The control panel of a benchtop centrifuge is covered by one unbroken plastic film. This part carries the user's press on "start" from the film to a switch on the circuit board behind.

Heights are from the film's outer face, positive towards the user.
- Film: a raised pillow 20 mm across, its underside at +0.2 mm. Its edge must be free to flex.
- Panel: a 20.6 mm hole, underside at -3.0 mm. The part must not be able to leave through it. Behind the panel, a 30 mm circle is free.
- Switch: a 3.8 mm square head, top at -12.7 mm, with a wider shoulder 3.0 mm below that. The part must stay on the head by itself.
- Motion: 0.3 mm straight in. The switch needs 2.6 N; users press with up to 5 N.
- The film keeps liquids away.
- 2,000 a year.

The key has to bridge about 13 mm between film and switch, move freely and stay put. I mould it in polycarbonate, as one round piece that leaves a straight-pull mould.

The 20 mm cap has 0.3 mm of clearance all round in the panel. Its top touches the pillow in the middle and falls 0.4 mm towards the edge, which leaves the film room to flex. A 22.4 mm flange behind the panel is too wide for the hole. It sits 0.5 mm below the panel, so the switch alone sets the rest position.

The stem ends in a 3.76 mm square socket, 0.04 mm tighter than the switch head, so it grips by friction. The socket is 2.6 mm deep and stops 0.4 mm short of the switch's shoulder. Above it a round core, 3.4 mm at its mouth, keeps the stem's wall at 1.5 to 1.8 mm. The ledge left round that core takes the press: 5 N on about 5 mm² is 1 MPa.

The model, in build123d:

```python
"""Start key."""

from build123d import *

FASCIA_T = 3
FILM_T = 0.3
START_D = 20
KEY_FLANGE = 1.2
KEY_UNDER = -FASCIA_T - 0.5
EMBOSS = 0.5
BOARD_Z = -20
TACT_H = 7.3
LOW = (Align.CENTER, Align.CENTER, Align.MIN)
HIGH = (Align.CENTER, Align.CENTER, Align.MAX)


def turned(*points, rounds=()):
    """A solid of revolution about z through (r, z) points; rounds: (index, radius)."""
    with BuildPart() as solid:
        with BuildSketch(Plane.XZ) as section:
            Polygon(*points, align=None)
            for index, radius in rounds:
                fillet(section.vertices().sort_by_distance(points[index])[0], radius)
        revolve()
    return solid.part


d = START_D

r, rim, top, low, seat = d / 2, d / 2 + KEY_FLANGE, EMBOSS - FILM_T, KEY_UNDER - KEY_FLANGE, BOARD_Z + TACT_H
with BuildPart() as key:
    add(turned((0, top), (2, top), (r - 0.1, top - 0.4), (r, KEY_UNDER), (rim, KEY_UNDER), (rim, low), (r - 1.2, low), (r - 1.35, top - 1.7),
               (3.35, top - 1.7), (3.2, seat - 2.6), (0, seat - 2.6), rounds=[(2, 0.5)]))
    with Locations((0, 0, seat)):
        Box(3.76, 3.76, 2.6, align=HIGH, mode=Mode.SUBTRACT)
        Cone(1.7, 1.55, top - 1.7 - seat, align=LOW, mode=Mode.SUBTRACT)

result = key.part
```
